- Needed: 10,000 a year, to lead waste from a soft hose into a canister's cap.
- Datum: mouth of the cap's port, on its vertical axis.
- Port: NPT 1/8 in soft PTFE, 10.24 mm at the mouth, taper 1:16, 27 threads an inch, threaded 13.8 mm deep, with a 5.5 mm drain below.
- Hoses: 5 to 8 mm bore, pushed on by hand with up to 80 N along the hose.
- A filter stands 23.5 mm away; the hose must lean away from it. Two fitting heads, 6.8 mm across, stand 17 mm away.
- Height above the port: 44 mm at most.
- Flow: 150 ml/min by gravity with 100 mm of fall.
- Screwed in and aimed by hand, and removed for rinsing.
- Carries water, alcohols, acetonitrile, THF, hexane, and dilute acids and bases, at 5 to 60 °C.

Pushing on the hose sets the material. With the spout bent 30°, 80 N puts 40 N sideways through the knee, 14.3 mm above the stem's root. On a 7.4 mm stem with a 3.9 mm bore this gives 571 / 36.7 = 16 MPa, plus 2 MPa in compression. PP yields near 30 MPa; PFA, near 14 MPa, would not hold. At 60 °C dry PP yields near 18 MPa, but the grip ribs, left out of the sum above, raise the section at the root to 48 mm³, and the stress is then 571 / 48 + 2 = 14 MPa. So I accept that PP swells in THF and hexane. Swelling lowers its yield, though, and at 60 °C there are only 4 MPa to spare; whether a barb soaked in them bears the 80 N at that heat is to be tested.

The tapered shank enters 6.9 mm and is 0.17 mm tight in the port, so it wedges on its flanks and stays where it is aimed; whether it seals without tape is to be tested. Cones of 6.7 and 8.6 mm take the small and large hoses.

The barb is injection moulded, split in the plane of the bend. Two straight bores, drafted 0.6° or more, meet at the knee, and the narrowest point is 3.0 mm. The six grip ribs have flanks leaning 32°, because four of them stand 30° off the mould's draw.

The model, in build123d:

```python
"""Hose barb, with its origin at the knee, where the two bores meet.

Screwed home, the knee is 14.7 above the port's mouth, and the shank's top 0.4 above it.
"""

from math import radians, tan
from build123d import *

DRAFT = 0.6
PIN_TAPER = 2 * tan(radians(DRAFT))
NPT_GAUGE_D = 10.24
NPT_TAPER = 1 / 16
NPT_HAND_TIGHT = 4.1
SHANK_L, SHANK_LEAD = 7.3, 0.5  # three turns past hand tight: 0.17 tight over the whole thread
STEM_D = 7.4
STEM_ROOT_R = 0.5
TIP_R = 0.3
GRIP_RIBS, GRIP_D, GRIP_H, GRIP_RIB_W, GRIP_FLANK, GRIP_EDGE = 6, 8.6, 9.8, 1.8, 32, 0.4
BEND, BEND_R, BEND_Z, BEND_RUN = 30, 16, 10, 2.8
CONES = [(8.6, 0), (6, 6), (5.8, 9.8), (6.7, 9.8), (5, 14), (4.9, 16)]  # diameter and place, for hoses of 5 to 8 bore
INLET_D, OUTLET_D, OUTLET_L, KNEE_D = 3.5, 5.5, 6, 3.6
SHANK_D = NPT_GAUGE_D + (SHANK_L - NPT_HAND_TIGHT) * NPT_TAPER
SHANK_END_D = SHANK_D - (SHANK_L - SHANK_LEAD) * NPT_TAPER
KNEE_LEG = BEND_R * tan(radians(BEND / 2))
SHANK_TOP = -KNEE_LEG - BEND_Z
SHANK_END = SHANK_TOP - SHANK_L
SPOUT, MITRE = Rot(0, BEND, 0), Plane(Rot(0, BEND / 2, 0))
CONES_Z = KNEE_LEG + BEND_RUN
SPOUT_L = CONES_Z + CONES[-1][1]


def turned(*steps):
    """A solid round the z axis, through steps of (diameter, z)."""
    with BuildPart() as solid:
        with BuildSketch(Plane.XZ):
            Polygon((0, steps[0][1]), *[(d / 2, z) for d, z in steps], (0, steps[-1][1]), align=None)
        revolve(axis=Axis.Z)
    return solid.part


def barb_bores():
    """The two straight bores, mitred where they meet in the bend."""
    flare = SHANK_END + OUTLET_L
    lower = turned((OUTLET_D, SHANK_END), (KNEE_D + (1 - flare) * PIN_TAPER, flare), (KNEE_D, 1))
    upper = SPOUT * turned((INLET_D - SPOUT_L * PIN_TAPER, -1), (INLET_D, SPOUT_L))
    return lower.split(MITRE, Keep.BOTTOM), upper.split(MITRE, Keep.TOP)


with BuildPart() as rib:
    with BuildSketch(Plane.XY.offset(SHANK_TOP)):
        with Locations((GRIP_D / 2 - 0.5, 0)):
            Trapezoid(GRIP_RIB_W + 2 * tan(radians(GRIP_FLANK)), 1, 90 - GRIP_FLANK, rotation=-90)
    extrude(amount=GRIP_H)
    fillet(rib.faces().sort_by(Axis.X)[-1].edges().sort_by(Axis.Z)[1:], GRIP_EDGE)
with BuildPart() as cones:
    add(turned(*[(d, CONES_Z + z) for d, z in CONES]))
    fillet(cones.edges().sort_by(Axis.Z)[-1], TIP_R)
with BuildPart() as barb:
    with BuildLine(Plane.XZ):
        upright = Line((0, SHANK_TOP), (0, -KNEE_LEG))
        bend = JernArc(upright @ 1, upright % 1, BEND_R, -BEND)
        PolarLine(bend @ 1, BEND_RUN, 90 - BEND)
    with BuildSketch(Plane.XY.offset(SHANK_TOP)):
        Circle(STEM_D / 2)
    sweep()
    add(SPOUT * cones.part)
    add(turned((SHANK_END_D - 2 * SHANK_LEAD, SHANK_END), (SHANK_END_D, SHANK_END + SHANK_LEAD), (SHANK_D, SHANK_TOP)))
    fillet(barb.edges().sort_by_distance((0, 0, SHANK_TOP))[0], STEM_ROOT_R)
    with PolarLocations(0, GRIP_RIBS):
        add(rib.part)
    add(barb_bores(), mode=Mode.SUBTRACT)

result = barb.part
```
